A worn robot's backpack is open toward the wearer, and a waist band crosses that opening; this part closes what is left below the band. With heights from the hip axis and widths from the middle, the opening, measured over the case's 2.5 mm walls, runs from 103 mm, where it is 78 mm wide each side with 14 mm corners, up to the band's edge at 150 mm, where it is about 83 mm each side. The case offers M3 inserts at ±75 mm, 138 mm high, and ±58 mm, 110 mm high. Clothing brushes past it and a damp cloth wipes it, but it carries no load. Fifty are needed each year.

With no load to carry, a plain plate will do. I print it in PA12 powder and paint it, as its tapered outline with round corners then needs no tool.

It is 3 mm thick and follows the edge of the case. The top edge stops 0.8 mm below the line of the band's underside. The band's edge is rounded 6 mm, so the gap itself is about 1.8 mm, and paint and print tolerance don't make the two rub. It is only 46 mm high and screwed near all four corners, so I leave off ribs.

The four holes are 3.9 mm, wider than usual for M3, because they must meet four inserts melted into another print. The outer edges on the wearer's side have a 1 mm chamfer to spare clothing; the one below the band stays square.

CAD program (FreeCAD, mm):

```python
"""Lower lid."""

import FreeCAD as App
import Part
from FreeCAD import Vector

BAND_SIDE = [(-50, 120), (120, 156)]
PACK_FRONT = 90
LID_T = 3
PACK_CORNER = 14
LID_HOLE = 3.9
PACK_EDGE = [(78, 103), (92, 225)]
LID_SCREWS = [(75, 138), (58, 110)]


def across(half):
    """A symmetric outline from its half at positive first coordinate."""
    return [*half, *((-a, b) for a, b in reversed(half))]


def band_level(y):
    (y0, z0), (y1, z1) = BAND_SIDE
    return z0 + (z1 - z0) * (y - y0) / (y1 - y0)


def lid_screws():
    return [(s * x, z) for x, z in LID_SCREWS for s in (1, -1)]


edge = band_level(PACK_FRONT) - 0.8

points = [Vector(x, PACK_FRONT, z) for x, z in across(PACK_EDGE)]
outline = Part.makePolygon(points + points[:1])
plate = Part.Face(outline).extrude(Vector(0, LID_T, 0))

corners = [
    e for e in plate.Edges
    if abs(e.CenterOfMass.y - (PACK_FRONT + LID_T / 2)) < 0.1
    and e.CenterOfMass.z < PACK_EDGE[0][1] + 1
]
plate = plate.makeFillet(PACK_CORNER, corners)

front = [e for e in plate.Edges if e.CenterOfMass.y < PACK_FRONT + 0.01]
plate = plate.makeChamfer(1, front)

plate = plate.common(Part.makeBox(200, 200, edge, Vector(-100, 0, 0)))

holes = [
    Part.makeCylinder(LID_HOLE / 2, LID_T + 2, Vector(x, PACK_FRONT - 1, z), Vector(0, 1, 0))
    for x, z in lid_screws()
]
plate = plate.cut(holes)

result = plate
Part.show(result)
```
